In the base of a ceiling-hung robot of some 130 kg, this wall holds two plates 80 mm apart and carries the cable connectors. Measured from the middle of its outer face, M12 screws pass down through it 17.5 mm in, at ±70, ±158 and ±273 mm; 8 mm dowels meet its underside at ±252, 6 mm inward of the screw line, and one meets its top at −252, 6 mm outward; both ends run parallel at 30° off square, so that the inner face is shifted toward +, one beside the next wall, the other at the top plate's cut corner, 629.3 mm away. On its outer face sit three connector plates, centred at −114, 114 and 226 and 52 mm up, each with M5 screws 56 x 44 mm apart; behind each, socket nuts need 69 x 28 mm, plugs 27 mm across must pass, and an earth wire needs its own M5 screw inside. We build 100 a year.

A straight wall between two plates is a piece of flat bar, so I saw it from 35 x 80 mm 6061-T6, both ends at 30 degrees, and then mill and drill it. It is 628.7 mm long.

Three windows of 70 x 32 mm let nuts and plugs through. They have to fit between the M12 holes, and the tightest web is 2.5 mm. Where there is no window, two slots 27 mm wide and 75 mm deep take out weight; they leave 4 mm sides and a 5 mm floor. The plates' M5 threads are 11 mm deep. Each earth screw sits on the inner face 11 mm up, under its window, so the wire stays short. Below, one dowel enters a reamed hole and the other a slot along the wall, which allows for small errors in their 504 mm spacing.

The model, in CadQuery:

```python
"""Connector wall.

The origin lies on the underside, on the screw line 17.5 mm in from the outer face; x points outward, y along the wall and z up.
The gap to the next wall comes off the - end, so the outer face's own middle lies at y = 0.3.
"""

import math
import cadquery as cq

METRIC = {4: (0.7, 3.3, 4.5, 8), 5: (0.8, 4.2, 5.5, 10), 6: (1, 5, 6.6, 11), 8: (1.25, 6.8, 9, 15), 10: (1.5, 8.5, 11, 18), 12: (1.75, 10.2, 13, 20)}
DRILL_POINT = 140
LEAD_IN = 0.5
DOWEL_D = 8
DOWEL_DEPTH = 11
DOWEL_SLOT = (12, 8.02)     # length and width; one lower dowel enters a hole, the other this slot
FRAME_APOTHEM = 205
WALL_THICK, WALL_HEIGHT, WALL_GAP = 35, 80, 0.6
FRAME_SCREW_X = FRAME_APOTHEM - WALL_THICK / 2
FRAME_SCREW_Y = (-273, -158, -70, 70, 158, 273)
FRAME_DOWEL_Y, FRAME_DOWEL_SHIFT = (-252, 252), 6      # a wall's one upper dowel stands further out than its lower pair
WALL_SLOTS, WALL_SLOT_WIDTH, WALL_SLOT_DEPTH = ((-242, -170), (-146, -82), (-58, 58), (82, 146), (170, 242)), 27, 75
CORNER_RADIUS = 2 * FRAME_APOTHEM - WALL_THICK
SIDE_HALF = (CORNER_RADIUS - FRAME_APOTHEM / 2) / math.cos(math.radians(30))
WALL_SKEW = WALL_THICK * math.tan(math.radians(30))
M5_THREAD = (11, 14)
PANEL_Y, PANEL_HEIGHT = (114, -114, 226), 52        # along the wall, and up from its underside
PANEL_SCREWS = (56, 44)
PANEL_WINDOW = (70, 32)
WINDOW_CORNER = 8.5
EARTH_HEIGHT = 11


def corners(centre, size):
    return [(centre[0] + i * size[0] / 2, centre[1] + j * size[1] / 2) for i in (-1, 1) for j in (-1, 1)]


def on_wall(points):
    """Points given from the middle of the robot's base, moved to this wall's origin."""
    return [(x - FRAME_SCREW_X, y) for x, y in points]


FRAME_SCREWS = [(FRAME_SCREW_X, y) for y in FRAME_SCREW_Y]
LOWER_DOWELS = [(FRAME_SCREW_X - FRAME_DOWEL_SHIFT, y) for y in FRAME_DOWEL_Y]
UPPER_DOWEL = (FRAME_SCREW_X + FRAME_DOWEL_SHIFT, FRAME_DOWEL_Y[0])


def drilled(mouth, d, depth, point=DRILL_POINT):
    """A blind hole's solid, with the drill's point; mouth is the wider profile above the drill."""
    r = d / 2
    tip = depth + r / math.tan(math.radians(point / 2))
    return (
        cq.Workplane("XZ")
        .polyline([(0, 0), *mouth, (r, -depth), (0, -tip)])
        .close()
        .revolve(360, (0, 0, 0), (0, 1, 0))
        .val()
    )


def tapped(size, thread, depth):
    drill = METRIC[size][1]
    return drilled([(size / 2, 0), (size / 2, -thread), (drill / 2, -thread)], drill, depth)


def ream_drill(d):
    """The stock drill that goes before a reamer."""
    return round(d - (0.2 if d <= 13 else 0.5), 1)


def reamed(d, depth):
    drill = ream_drill(d)
    mouth = [(d / 2 + LEAD_IN, 0), (d / 2, -LEAD_IN), (d / 2, -depth), (drill / 2, -depth)]
    return drilled(mouth, drill, depth + 1)


def dowel_slot(at, angle, size=DOWEL_SLOT, depth=DOWEL_DEPTH):
    """The slot and its lead-in, up from the underside."""
    face = cq.Workplane("XY", origin=(*at, 0))
    lead_in = (
        face.slot2D(size[0] + 2 * LEAD_IN, size[1] + 2 * LEAD_IN, angle)
        .workplane(offset=LEAD_IN)
        .slot2D(*size, angle)
        .loft(ruled=True)
    )
    return cq.Workplane("XY", origin=(*at, 0)).slot2D(*size, angle).extrude(depth).union(lead_in)


def wall_blank():
    """Both ends run parallel, 30 degrees off square; the - end stops WALL_GAP short of the next wall, measured along this one."""
    half = WALL_THICK / 2
    return (
        cq.Workplane("XY")
        .polyline([
            (half, WALL_GAP - SIDE_HALF),
            (half, SIDE_HALF),
            (-half, SIDE_HALF + WALL_SKEW),
            (-half, WALL_GAP + WALL_SKEW - SIDE_HALF),
        ])
        .close()
        .extrude(WALL_HEIGHT)
    )


def make_frame_wall(slots=WALL_SLOTS):
    round_hole, slot = on_wall(LOWER_DOWELS)
    dowel_hole = reamed(DOWEL_D, DOWEL_DEPTH)
    wall = wall_blank()
    for start, end in slots:
        wall = wall.cut(
            cq.Workplane("XY", origin=(0, (start + end) / 2, WALL_HEIGHT))
            .slot2D(end - start, WALL_SLOT_WIDTH, 90)
            .extrude(-WALL_SLOT_DEPTH)
        )
    top = cq.Workplane("XY", origin=(0, 0, WALL_HEIGHT))
    underside = cq.Workplane("YX", origin=(*round_hole, 0))
    return (
        wall.copyWorkplane(top)
        .pushPoints(on_wall(FRAME_SCREWS))
        .hole(METRIC[12][2])
        .pushPoints(on_wall([UPPER_DOWEL]))
        .cutEach(lambda loc: dowel_hole.moved(loc), True)
        .copyWorkplane(underside)
        .pushPoints([(0, 0)])
        .cutEach(lambda loc: dowel_hole.moved(loc), True)
        .cut(dowel_slot(slot, 90))
    )


REAR_SLOTS = [(start, end) for start, end in WALL_SLOTS if not any(start < y < end for y in PANEL_Y)]
PANEL_HOLES = [point for y in PANEL_Y for point in corners((y, 0), PANEL_SCREWS)]

outer_face = cq.Workplane("YZ", origin=(WALL_THICK / 2, 0, PANEL_HEIGHT))
inner_face = cq.Workplane("ZY", origin=(-WALL_THICK / 2, 0, 0))

panel_windows = (
    cq.Workplane("YZ", origin=(WALL_THICK / 2, 0, PANEL_HEIGHT))
    .pushPoints([(y, 0) for y in PANEL_Y])
    .rect(*PANEL_WINDOW)
    .extrude(-WALL_THICK)
    .edges("|X")
    .fillet(WINDOW_CORNER)
)
m5_hole = tapped(5, *M5_THREAD)

result = (
    make_frame_wall(REAR_SLOTS)
    .cut(panel_windows)
    .copyWorkplane(outer_face)
    .pushPoints(PANEL_HOLES)
    .cutEach(lambda loc: m5_hole.moved(loc), True)
    .copyWorkplane(inner_face)
    .pushPoints([(EARTH_HEIGHT, y) for y in PANEL_Y])
    .cutEach(lambda loc: m5_hole.moved(loc), True)
)
```
